- Lid of a gripper's gear housing. It closes the gears in and carries one end of the four shafts that the fingers swing on.
- Datum: the split face, y = 0, on the gripper's axis; z forward from the step in the main housing; x across.
- Main housing: M3 threads at (±31, 4.5) and (±39.5, 24.5); 3 mm dowels 5 mm proud at (±39.5, 6).
- Rack on the axis: ribs 9.9 mm wide reach y = 7; teeth 18 mm wide reach y = 4.4. It slides 16.7 mm, and this lid guides it.
- Two sectors at (±24, 20.5): 17 mm radius, reaching y = 4; ball bearings 16 x 4 from y = 4.75; 8 mm shafts run on out through the lid, each with a 13 x 1 thrust washer between lid and link that keeps dust off the bearing. 450 N on each bearing.
- Passive pivots at (±38, 15): flanged 8 mm bushes from outside, 390 N each.
- Palm plate on the front at z = 41, with M2.5 screws at x ±12.5, y 6.3.
- Links swing from y = 11 outward.
- Greased inside, dust outside. 400 a year.

Links pass at y = 11, so the lid is 10 mm thick, and rack, sectors and ball bearings are sunk into it from the split face. It is milled from 6061-T6, with bearing and bush bores finished in the same piece.

The pocket for teeth and sectors is 4.5 mm deep. A narrower groove, 10 mm wide and 7.1 deep, guides the rack's ribs and leaves 2.9 mm of wall behind them. Hard anodising keeps the sliding rack from wearing it.

Each sector bearing drops into a 16 mm seat against a lip with an 11.6 mm opening, which keeps the bearing in and lets the shaft out.

Two dowels line its bores up with those of the main housing, in slip holes so that the lid lifts off. Four M3 cap screws from behind hold it, with their heads sunk below the face where the links swing. The lid starts 0.05 mm ahead of the housing's step, so it seats on the split face alone.

The model, in CadQuery:

```python
"""Head back. Its z counts from the gripper's rear face, 85 mm behind the step in the main housing; x and y are the brief's."""

import math
import cadquery as cq

PITCH = {2: 0.4, 2.5: 0.45, 3: 0.5, 4: 0.7, 5: 0.8, 6: 1, 8: 0.75, 12: 1, 20: 0.75}  # fine threads from M8
LEAD_IN = 0.3
PLAY = 0.05  # at each face of a part that slides into place


def mirrored(points):
    """A half outline on +X, closed by its image."""
    return [*points, *[(-x, y) for x, y in reversed(points)]]


def pair(*points):
    return [(s * x, y) for x, y in points for s in (1, -1)]


def polar(r, angle):
    return r * math.cos(math.radians(angle)), r * math.sin(math.radians(angle))


INNER_PIVOT, OUTER_PIVOT = (24, 105.5), (38, 100)  # x, z
BUSH_D = 8
WAIST_X = 38.5
BODY_Y = 25
BODY_END = 70
MOTOR_FACE = 63
HEAD_X = 45
HEAD_Y = 10
HEAD_END = 126
PALM_X = 22
SLOPE_END = BODY_END + BODY_Y - HEAD_Y  # the step in the main housing
SHOULDER_Z, CORNER_Z, SHOULDER_R = 88.5, 111.5, 4.5  # the inside corner is round
SPIGOT_Z = MOTOR_FACE + 0.2
LID_Z = SLOPE_END + PLAY
HEAD_SCREWS, HEAD_DOWELS = pair((31, 89.5), (39.5, 109.5)), pair((39.5, 91))  # from behind
HEAD_HOLE = (3.4, 6, 3.3)  # diameter, counterbore diameter and depth
# reamed and tapped holes: diameter, depth, then the pilot's diameter and depth
HEAD_DOWEL_SLIP = (3.02, 5.6, 2.8, 7)
BUSH_HOLE = (BUSH_D, HEAD_Y)
PALM_SCREWS = pair((12.5, 6.3))
PALM_THREAD = (2.5, 6.3, 2.5 - PITCH[2.5], 7.2)
MODULE = 1
TEETH = 32
WHEEL_R = MODULE * TEETH / 2
RACK_X = INNER_PIVOT[0] - WHEEL_R
GUIDE_X = 5
GUIDE_Y = 7.1
WHEEL_BEARING, COLLAR_Y, LIP_D = (8, 16, 4), 4.75, 11.6
WHEEL_SEAT_Y = COLLAR_Y + WHEEL_BEARING[2] + PLAY
POCKET_R, POCKET_Y, POCKET_ARC, POCKET_BACK, POCKET_CORNER = WHEEL_R + MODULE + 0.5, 4.5, 82, (8.6, 7.5), 3.2
CHANNEL_X = RACK_X + MODULE + 0.5

SPLIT_FACE = cq.Plane.named("XZ")
BACK_FACE = cq.Plane((0, HEAD_Y, 0), (-1, 0, 0), (0, 1, 0))  # seen from behind
PALM_FACE = cq.Plane((0, 0, HEAD_END), (1, 0, 0), (0, 0, 1))


def turned(profile, plane, points):
    """The solid of a profile [(r, z), ...] about the plane's normal, at each point."""
    tool = cq.Workplane("XZ").polyline(profile).close().revolve(360, (0, 0), (0, 1)).val()
    return cq.Workplane(plane).pushPoints(points).eachpoint(lambda loc: tool.moved(loc), True)


def holes(plane, points, d, depth, core=0, drill=0, point=118):
    """Tools for a hole at each point, against the plane's normal."""
    r = d / 2
    profile = [(0, 0), (r + LEAD_IN, 0), (r, -LEAD_IN), (r, -depth)]
    if drill:
        cone = core / 2 / math.tan(math.radians(point / 2))
        profile += [(core / 2, -depth), (core / 2, -drill), (0, -drill - cone)]
    else:
        profile += [(0, -depth)]
    return turned(profile, plane, points)


def head_blank():
    outline = mirrored([(WAIST_X, SPIGOT_Z), (WAIST_X, SLOPE_END), (HEAD_X, SHOULDER_Z), (HEAD_X, CORNER_Z), (PALM_X, HEAD_END)])
    corners = cq.selectors.BoxSelector((-WAIST_X - 1, -1, SLOPE_END - 1), (WAIST_X + 1, HEAD_Y + 1, SLOPE_END + 1))
    above_lid = cq.Workplane("XY", origin=(0, 0, LID_Z)).box(3 * HEAD_X, HEAD_Y, HEAD_END, centered=(True, False, False))
    return (
        cq.Workplane("XZ").polyline(outline).close().extrude(-HEAD_Y)
        .edges("|Y").edges(corners).fillet(SHOULDER_R)
        .intersect(above_lid)
    )


def rack_way(half, deep):
    """A slot from the main housing's step out through the palm end."""
    return (
        cq.Workplane("XY", origin=(0, 0, SLOPE_END))
        .box(2 * half, deep, HEAD_END - SLOPE_END + 2 * POCKET_CORNER, centered=(True, False, False))
        .edges("|Y").fillet(POCKET_CORNER)
    )


def wheel_pockets():
    (x, z), (dx, dz), (back, high) = INNER_PIVOT, polar(POCKET_R, POCKET_ARC), POCKET_BACK
    return (
        cq.Workplane("XZ")
        .moveTo(x - dx, z + dz)
        .threePointArc((x - POCKET_R, z), (x - dx, z - dz))
        .lineTo(x + back, z - high)
        .lineTo(x + back, z + high)
        .close()
        .extrude(-POCKET_Y)
        .edges("|Y").fillet(POCKET_CORNER)
        .mirror("YZ", union=True)
    )


# room for rack, sectors and pivots
seat = WHEEL_BEARING[1] / 2
wheel_seats = turned(
    [(0, -POCKET_Y), (seat + LEAD_IN, -POCKET_Y), (seat, -POCKET_Y - LEAD_IN), (seat, -WHEEL_SEAT_Y),
     (LIP_D / 2, -WHEEL_SEAT_Y), (LIP_D / 2, -HEAD_Y), (0, -HEAD_Y)],
    SPLIT_FACE, pair(INNER_PIVOT),
)
head = (
    head_blank()
    .cut(wheel_pockets())
    .cut(rack_way(CHANNEL_X, POCKET_Y))
    .cut(rack_way(GUIDE_X, GUIDE_Y))
    .cut(wheel_seats)
    .cut(holes(BACK_FACE, pair(OUTER_PIVOT), *BUSH_HOLE))
    .cut(holes(PALM_FACE, PALM_SCREWS, *PALM_THREAD))
)

head = head.copyWorkplane(cq.Workplane(BACK_FACE)).pushPoints(HEAD_SCREWS).cboreHole(*HEAD_HOLE)
result = head.cut(holes(SPLIT_FACE, HEAD_DOWELS, *HEAD_DOWEL_SLIP))
```
